A robot joint's angle is read at the back of its drive, but the output is at the front. This part carries the rotation back through the motor and leads the wires through: one bundle 3.4 mm thick and one pair 1.8 mm thick, which twist by 360° each way.

Distances run from the front face of the output flange, toward the back:
- 0 to 5.8 mm: the flange's bore, Ø17.5, which holds the part.
- 7 to 90.5 mm: the motor shaft's bore, Ø19, turning at up to 3,030 rpm.
- 91 to 96 mm: a ball bearing with Ø17 bore.
- 96 to 102.5 mm: the encoder's hub, Ø17.028 bore, with an M2 set screw at 98.5. It must come off again.
- 105 mm: a circuit board. The lip of its rubber grommet, Ø14 inside, reaches forward to 104 mm.

In front there is 2 mm of room. The only torque is drag from bearing and wires. We use 9,000 a year.

The load is only drag, so light 6061-T6 tube, turned from bar, is enough. The bearing fixes the outside at Ø17. That leaves 1 mm all round inside the fast motor shaft. A Ø14 bore keeps a 1.5 mm wall and gives the two wire strands, 5.2 mm side by side, room to twist.

At the front a Ø17.46 seat is bonded into the flange, with 0.02 mm all round for the adhesive. A Ø19.4 collar, 1 mm thick, stops against the flange and sets the depth. The bore's front edge is flared by 1 mm so that the moving wires do not rub on a corner. The wires twist past its back edge, at 103 mm, too, and a square corner there would chafe them: it is rounded to a radius of 0.5 mm.

The tube ends at 103 mm, 2 mm short of the board and 1 mm short of its grommet. The outside is turned to Ø17.008: a light press in the bearing, with 0.02 mm of play in the hub. Under the set screw is a flat 0.3 mm deep: the burr that the screw raises stays below the diameter, and the hub still slides off.

CAD program (CadQuery, mm):

```python
"""Large hollow axle. The flange's front face, the brief's 0, lies at z = -75; z runs toward the back."""

import cadquery as cq

LEAD_IN = 0.5
PILOT_PLAY = 0.04
BEARING_PRESS = 0.008
PLATE, BOARD_LIFT = 3, 8
PRELOAD_ROOM = 1.2
AXLE_FLAT = 0.3
AXLE_FLAT_WIDTH = 2.5


class Module:
    """One size of joint. Its origin is where its own axis (z, toward the cap) crosses the axis of its side port (x)."""

    def __init__(self, **sizes):
        self.gear_seat, self.brim, self.race, self.spline = sizes["gear_seat"], sizes["brim"], sizes["race"], sizes["spline"]
        self.bearing, self.axle_bearing, self.axle_bore = sizes["bearing"], sizes["axle_bearing"], sizes["axle_bore"]
        self.plate = sizes["plate"]
        self.race_top = self.gear_seat - self.brim
        self.race_end = self.race_top - self.race
        self.spline_top = self.race_end - 1
        self.spline_end = self.spline_top - self.spline
        self.front_bearing = self.spline_end - 0.5 - self.bearing[2]
        self.hub_end = self.front_bearing - self.bearing[2]
        self.plate_top = self.plate + PLATE
        self.board = self.plate_top + BOARD_LIFT
        self.hub_screw = self.plate_top + 1.5


LARGE = Module(
    gear_seat=-26.5, brim=3, race=20, spline=10,
    bearing=(25, 37, 7), axle_bearing=(17, 26, 5), axle_bore=14,
    plate=19)


def section(*points):
    """Half of a round piece, from (radius, z) corners."""
    return cq.Workplane("XZ").polyline(points).close()


def axle_seat_r(j):
    return j.axle_bearing[0] / 2 + 0.25


def axle_outline(j):
    r, seat, top, inner = (j.axle_bearing[0] + BEARING_PRESS) / 2, axle_seat_r(j) - PILOT_PLAY / 2, j.board - 2, j.front_bearing - PRELOAD_ROOM
    return [(r + 1.2, j.hub_end - 1), (r + 1.2, j.hub_end), (seat, j.hub_end), (seat, inner - LEAD_IN), (r, inner), (r, top - 0.3), (r - 0.3, top)]


j = LARGE

outline, bore = axle_outline(j), j.axle_bore / 2
piece = (
    section((bore, j.hub_end), (bore + 1, j.hub_end - 1), *outline, (bore, outline[-1][1]))
    .revolve(360, (0, 0), (0, 1))
    # The wires twist past the bore's back edge: the smaller of the two circles at the top
    .edges(">Z").edges(cq.selectors.RadiusNthSelector(0)).fillet(0.5)
)

# the encoder hub's screw bears on this flat
flat = (
    cq.Workplane("XY")
    .box(1, j.axle_bearing[0], AXLE_FLAT_WIDTH, centered=(False, True, True))
    .translate((j.axle_bearing[0] / 2 - AXLE_FLAT, 0, j.hub_screw))
)

result = piece.cut(flat)
```
